The screen of a granulator lies on two upright ribs, joined at the front by a sheet. Near their rear end they need a cross member, so that they stay parallel and sink together. y runs rearward from the rotor axis, z up from the floor; the axis is at z 538.2.

- The ribs' inner faces are 282 apart. Behind the screen the ribs' upper edge is at z 458, and their lower edge rises straight from z 370 at y 70 to z 431 at y 190.
- The screen's outer radius is 135 about the axis. Its flange lies on the ribs at z 458.
- Chips leave the screen outward, up to 46° either side of straight down; keep out of their way.
- The pivot rod, 12 thick, crosses at y 195, z 450. Its holes are drilled through both ribs together.
- Wedged scrap can press 4,500 N on one side of the screen only.
- Yearly need: 200.

Flat bar 10 x 30 in S235, sawn to 282, needs no other work before it is welded between the ribs.

It stands on edge. A jam at one side pushes one rib lower than the other and bends the tie in the vertical plane, where 30 of height makes it nine times as stiff as the same bar laid flat.

It sits at y 140 to 150, z 423 to 453. There both ends lie wholly on the ribs and can be welded all round, with 5 left under the screen's flange. The lower front corner is 51° from straight down, seen from the rotor axis, so it stays outside the 46° in which chips fly and collects few of them.

The place is also close to the pivot, 39 from the rod. The tie therefore holds the ribs at their spacing while the rod's holes are drilled through both.

The model, in build123d:

```python
"""Cradle tie."""

from math import acos, sin, tan
from build123d import *

BASE_TOP = 465
CRADLE_X = 151
RIB_T = 10
SCREEN_FLANGE_T = 6
SCREEN_PLAY = 0.8
TIE_Y = 140
TIE_H = 30
TIE_DROP = 5
RIB_TOP = BASE_TOP - SCREEN_PLAY - SCREEN_FLANGE_T


def rounded_corners(points):
    """For each corner (u, v) or (u, v, radius), its point or the three points of its arc."""
    corners, arcs = [Vector(*p[:2]) for p in points], []
    for k, (point, here) in enumerate(zip(points, corners)):
        radius = point[2] if len(point) > 2 else 0
        if not radius:
            arcs.append([here])
            continue
        back, on = (corners[k - 1] - here).normalized(), (corners[(k + 1) % len(points)] - here).normalized()
        half = acos(back.dot(on)) / 2
        leg = radius / tan(half)
        arcs.append([here + back * leg, here + (back + on).normalized() * (radius / sin(half) - radius), here + on * leg])
    return arcs


def outline(points):
    """A face from corners (u, v) or (u, v, radius)."""
    arcs, edges = rounded_corners(points), []
    for arc, following in zip(arcs, arcs[1:] + arcs[:1]):
        if len(arc) == 3:
            edges.append(Edge.make_three_point_arc(*arc))
        if (following[0] - arc[-1]).length > 1e-6:
            edges.append(Edge.make_line(arc[-1], following[0]))
    return Face(Wire(edges))


def rect(u0, u1, v0, v1, radius=0):
    return outline([(u0, v0, radius), (u1, v0, radius), (u1, v1, radius), (u0, v1, radius)])


def pad(axis, sketch, start, end, mode=Mode.ADD, frame=Location()):
    """Extrudes a sketch along an axis; it is drawn in (y, z) for X, (x, z) for Y and (x, y) for Z."""
    plane, way = {"X": (Plane.YZ, 1), "Y": (Plane.XZ, -1), "Z": (Plane.XY, 1)}[axis]
    plane = Plane(frame * plane.offset(way * start).location)
    faces = sketch if isinstance(sketch, list) else [sketch]
    extrude([plane.location * face for face in faces], amount=way * (end - start), dir=plane.z_dir, mode=mode)


with BuildPart() as p:
    pad("X", rect(TIE_Y, TIE_Y + RIB_T, RIB_TOP - TIE_DROP - TIE_H, RIB_TOP - TIE_DROP), RIB_T - CRADLE_X, CRADLE_X - RIB_T)

result = p.part
```
